Please design the grip that closes one post of a furnace baffle. Gloved fingers hold the baffle by two of these, so each needs at least 40 mm of length to hold.

Datum is the flat end of an alumina spigot, 16.5 mm in diameter, at z = 0. An M12 alumina stud stands out of it to z = 14.8 mm. The grip has to carry and turn a bought alumina nut, 18 mm across flats and 10.8 mm high, whose face bears on the spigot at z = 0. The grip's own end, in the same plane, keeps a loose quartz disc with a 17 mm hole from coming off. The disc pulls on it with 6 N.

Room ends at z = 54 mm, and 25 mm out from the axis. Torque is about 1 N m, dry and by hand; a 22 mm open spanner frees it after firing cycles. It sees vacuum and 1,050 °C, with no metal, nothing organic and no trapped gas. Make 600 a year.

A long, hollow alumina nut does both jobs: 44 mm to hold, and a seat for the bought thread. It is pressed isostatically on a mandrel, cut green outside and fired, and its seat is ground.

The mandrel forms a hexagon 18.4 mm across and 11 mm deep, which leaves 0.2 mm round and behind the nut for alumina cement. Beyond it the bore narrows to 16.5 mm, which gives the nut a ledge and lets the mandrel draw out. The bore is open at the far end, so no gas is trapped; its mouth is rounded 0.7 mm.

The outside is 24 mm. With the hexagon's corners rounded to 1 mm, the thinnest wall beside the pocket is 1.5 mm, less at the chamfered end. The spanner flats therefore start at 12 mm, just past the pocket. They are 20 mm long and 21.7 mm across, so a 22 mm spanner still fits if firing leaves them 1% large.

The model, in OpenSCAD:

```openscad
// Sleeve. With its nut, which is set flush with its ground end, a long nut over the upper disc.

$fn = 96;
eps = 0.01;

post_d = 24;
post_chamfer = 0.4;
flats_under = 0.3;  // under the spanner's size, so that it goes on after firing
sleeve_l = 44;
sleeve_af = 22 - flats_under;
sleeve_flat_l = 20;
waist_depth = 0.15;  // leaves a fine step round the sleeve at each end of its flats
mouth_d = 16.5;
mouth_r = 0.7;
corner_r = 0.5;  // at the ends of the spanner flats
nut_af = 18;
nut_h = 10.8;
cement = 0.2;
pocket_depth = nut_h + cement;
pocket_r = 1;

// A chamfered length of post with two spanner flats at its middle.
module post(length, across_flats, flat_length) {
    difference() {
        hull() {
            cylinder(h = length, d = post_d - 2 * post_chamfer);
            translate([0, 0, post_chamfer])
                cylinder(h = length - 2 * post_chamfer, d = post_d);
        }
        rotate([90, 0, 90])
            linear_extrude(post_d + 2 * eps, center = true)
                for (side = [-1, 1])
                    translate([side * (across_flats + post_d) / 2, length / 2])
                        offset(r = corner_r)
                            square([post_d - 2 * corner_r, flat_length - 2 * corner_r], center = true);
    }
}

// The outline that turns a nut, with room for the cement.
module hex_pocket() {
    offset(r = pocket_r)
        offset(delta = -pocket_r)
            circle(r = (nut_af / 2 + cement) / cos(30), $fn = 6);
}

// The ring that is cut away between the ends of the flats.
module waist() {
    translate([0, 0, sleeve_l / 2])
        linear_extrude(sleeve_flat_l, center = true)
            difference() {
                circle(r = post_d);
                circle(r = post_d / 2 - waist_depth);
            }
}

// The through hole, with its rounded mouth at the top.
module bore() {
    r = mouth_d / 2;
    rotate_extrude()
        polygon(concat(
            [[0, -eps], [r, -eps]],
            [for (i = [0:24]) let (a = 180 - i * 90 / 24)
                [r + mouth_r + mouth_r * cos(a), sleeve_l - mouth_r + mouth_r * sin(a)]],
            [[r + mouth_r, sleeve_l + eps], [0, sleeve_l + eps]]
        ));
}

difference() {
    post(sleeve_l, sleeve_af, sleeve_flat_l);
    waist();
    bore();
    translate([0, 0, -eps])
        linear_extrude(pocket_depth + eps)
            hex_pocket();
}
```
